- Closes a drone's tail panel just ahead of a control surface, between two ribs that stand 416 mm apart.
- Tail section: symmetrical NACA four-digit, chord 250 mm, 10% thick plus a wedge that grows evenly from nothing at the nose to 2.8 mm at the trailing edge, skins 0.9 mm. The hinge line is 165 mm behind the leading edge.
- The control surface has a round nose of 9.2 mm radius about the hinge line, and needs 2 mm of air in front.
- Midway between the ribs, a rib tongue 3 mm thick and 8.5 mm high runs aft at mid-height to carry the hinge.
- Liquid foam is later poured into the space ahead, and must not run out.
- Load: up to 30 N from the control surface; shear between the skins.
- 400 a year.

A flat strip between skins and ribs does this job, and 30 N is little, so it is 3 mm plywood, laser cut. Plywood bonds well to the skins and to the foam, and needs no tool.

The rear face stands 2 mm ahead of the surface's nose. There the skins leave room for a height of 18.0 mm. The edges are cut square to that height, and the wedge of about 0.2 mm that opens toward the front is filled with adhesive.

The length of 415.7 mm leaves 0.15 mm at each rib for the bond. A slot of 3.3 x 8.8 mm in the middle fits closely round the tongue. With all edges bonded, the strip ties both skins together and dams the foam.

CAD program (build123d, mm):

```python
"""Tail web, drawn about its own middle, 152.3 behind the leading edge: x runs along the panel, y aft, z from skin to skin."""

import math
from build123d import *

BOND = 0.15  # glue line
PLY = 3
WING_FOIL = (0.13, 0.025)  # thickness and camber over chord
TRAILING_EDGE, SKIN = 1.4, 0.9  # half the edge's thickness, and the skins' wall
LUG_GAP = 1.5
TONGUE_H = 8.5
TAIL_CHORD = 250
TAIL_FOIL = (0.10, 0)
RUDDER_SPAN = 413
RUDDER_HINGE = 0.66
CUT = Mode.SUBTRACT


def foil_point(t, chord, shape, inset=0):
    """(y, z) on a NACA four-digit section: t runs from -1 (lower trailing edge) round the nose to 1."""
    def at(t):
        u = t * t
        half = 5 * shape[0] * chord * (0.2969 * abs(t) - 0.126 * u - 0.3516 * u ** 2 + 0.2843 * u ** 3 - 0.1036 * u ** 4) + TRAILING_EDGE * u
        return Vector(chord * u, 4 * shape[1] * chord * u * (1 - u) + math.copysign(half, t))
    along = (at(t + 1e-4) - at(t - 1e-4)).normalized()
    point = at(t) + Vector(along.Y, -along.X) * inset
    return min(point.X, chord - inset), point.Y


def foil_z(y, chord, face, shape=WING_FOIL, inset=0):
    """Height of the upper (1) or lower (-1) face at y behind the nose."""
    return foil_point(face * math.sqrt(y / chord), chord, shape, inset)[1]


def hinge_of(chord, at, shape):
    """Centre (y, z) and radius of a control surface's round nose."""
    top, bottom = (foil_z(at * chord, chord, face, shape) for face in (1, -1))
    return at * chord, (top + bottom) / 2, (top - bottom) / 2 - 0.1


RUDDER_Y, _, RUDDER_R = hinge_of(TAIL_CHORD, RUDDER_HINGE, TAIL_FOIL)
TAIL_WEB_Y = RUDDER_Y - RUDDER_R - 2 - PLY / 2

with BuildPart() as web:
    with BuildSketch(Plane.XZ):
        Rectangle(RUDDER_SPAN + 2 * (LUG_GAP - BOND), 2 * (foil_z(TAIL_WEB_Y + PLY / 2, TAIL_CHORD, 1, TAIL_FOIL) - SKIN - BOND))
        Rectangle(PLY + 0.3, TONGUE_H + 0.3, mode=CUT)  # a rib's tongue passes
    extrude(amount=PLY / 2, both=True)

result = web.part
```
